A pushrod moves each aileron of a small aircraft through a lever on its underside. Please design that lever.

Take the hinge line as datum, with the aileron level. The aileron is soft foam; its underside is flat and lies 13 below. It can be slotted up to 5 deep between 6 and 34 behind the hinge line. The rod's pin, Ø2, must sit 24 from the hinge line, 24° ahead of straight down. The rod's clevis has a slot of 2.4.

The stalled servo can pull or push with 23 N at mid-travel and about 37 N at the ends. It reverses constantly, so play at the pin shows up as flutter. The aileron swings 70° up and 20° down. One lever per wing, two wings, two aircraft: four a year.

Play at the pin matters most, so the eye is reamed to 2.05 for the 2 mm pin. Plastic would wear there; the horn is laser-cut from 2 mm 6061-T6, which leaves 0.2 on each side in the clevis.

The eye lies 9.8 ahead of the hinge line and 21.9 below it, in a round end of radius 3.2. From there the plate widens towards the aileron, where the bending is greatest, and meets the underside over 14 mm.

The foam is the weak partner. Bonded straight into it, a tab 28 long and 5 deep has 2 × 28 × 5 = 280 mm² of glue, so 37 N is only 0.13 MPa of direct shear. The length is there for the twist, since the pull acts ahead of and below the tab. Alone it is not enough. The eye lies 32 from the tab's middle, and with the aileron fully up the rod works almost square to that line: 37 × 32 = 1180 N mm. On the two glued faces, 2 × 28 × 5 × (28² + 5²) / 12 = 18 900 mm⁴, that is 1180 × 14.2 / 18 900 = 0.89 MPa at the tab's ends, or 1.0 MPa with the direct shear, and soft foam shears at about 0.3 MPa.

So the tab is bonded between two blocks of 4 mm birch plywood, let in flush with the underside, each 28 along the chord and 19 along the span, which makes 40 along the span in all. Over their tops and outer sides the foam then carries 1180 × 14.1 / (40 × 28³ / 12 + 2 × 28 × 4 × (28² + 4²) / 12) + 37 / 1340 = 0.22 MPa. The aileron's designer is asked for the blocks and their pocket, 28 × 40 and 4 deep, centred on the tab's slot, which stays 5 deep. Thicker blocks would meet the nearest hinge's hole, which comes down to 4.8 above the underside. Foams differ, so load one finished aileron with 37 N at the eye, fully up, before the first flight. The horn is flat and symmetrical through its thickness, so one shape serves both wings.

The part in OpenSCAD (millimetres):

```openscad
// Aileron horn.

$fn = 96;

THIN_STRIP = 2;
AILERON_AXIS = [151, 13];
AILERON_HORN = 24;
AILERON_RAKE = 24;
EYE = 2.05;
HORN_FOOT = 20;
HORN_TAB = [6, 34, 5];  // tab: from, to (aft of the hinge line), depth; bonded between plywood blocks in the aileron
underside = AILERON_AXIS[1];
radius = AILERON_HORN;
rake = AILERON_RAKE;

eye = radius * [-sin(rake), -cos(rake)];
start = HORN_TAB[0];
end = HORN_TAB[1];
depth = HORN_TAB[2];

linear_extrude(THIN_STRIP)
    difference() {
        union() {
            polygon([
                [start, depth - underside],
                [start, -underside],
                eye + [-1, 2.8],
                eye + [1, -2.8],
                [HORN_FOOT, -underside - 2],
                [HORN_FOOT, -underside],
                [end, -underside],
                [end, depth - underside]
            ]);
            translate(eye) circle(3.2);
        }
        translate(eye) circle(d = EYE);
    }
```
